- Ties together the bars of a cage that guards a hydrophone from knocks. Two per cage, 40 a year.
- Datum: the face of the collar from which the bars start, on the hydrophone's axis.
- Bars: six stainless rods, 3 mm across and 84 mm long, evenly spaced on a 54 mm circle.
- The rings sit 46 mm and 81 mm along the bars.
- The hydrophone is 24 mm across where the first ring surrounds it, and ends at 74 mm. Sound must reach it freely from all sides.
- The cage may be at most 70 mm across.
- Load: the 10 kg hung on the buoy's mooring eye, 98 N, leaning on one ring between two bars.
- Long spells in sea water, down to 70 m.

Sea water and welding to stainless bars point to 316. The ring is a flat shape, so it is laser-cut from 2 mm sheet. Seen from the side, that thin edge hides little of the hydrophone.

The outside is 64 mm and the bore 44 mm. This keeps 10 mm of open water round the hydrophone at the first ring, and leaves the cage's end open.

Six 3.1 mm holes on the 54 mm circle thread over the bars and hold them in place for welding. They run down the middle of the 10 mm wide band, with 3.4 mm of metal on either side.

Neighbouring bars are 27 mm apart. A 98 N push midway between them bends the band with 98 × 27 / 4 = 660 N mm, about 20 MPa. The second ring ends 1 mm short of the bars' tips, which gives the weld an edge to sit on.

The welded cage is passivated.

CAD program (build123d, mm):

```python
"""Cage ring; z = 0 is its face toward the collar, 46 or 81 mm from the datum."""

import math
from build123d import *

COLLAR_D = 64
BARS = 6
BAR_PCD = 54
BAR_HOLE = 3.1
CAGE_RING_T = 2
CAGE_RING_BORE = 44


def polar(r, angle):
    return r * math.cos(math.radians(angle)), r * math.sin(math.radians(angle))


def circle_of(r, count, first=0):
    return [polar(r, first + k * 360 / count) for k in range(count)]


with BuildPart() as ring:
    with BuildSketch():
        Circle(COLLAR_D / 2)
        Circle(CAGE_RING_BORE / 2, mode=Mode.SUBTRACT)
        with Locations(*circle_of(BAR_PCD / 2, BARS, 30)):
            Circle(BAR_HOLE / 2, mode=Mode.SUBTRACT)
    extrude(amount=CAGE_RING_T)

result = ring.part
```
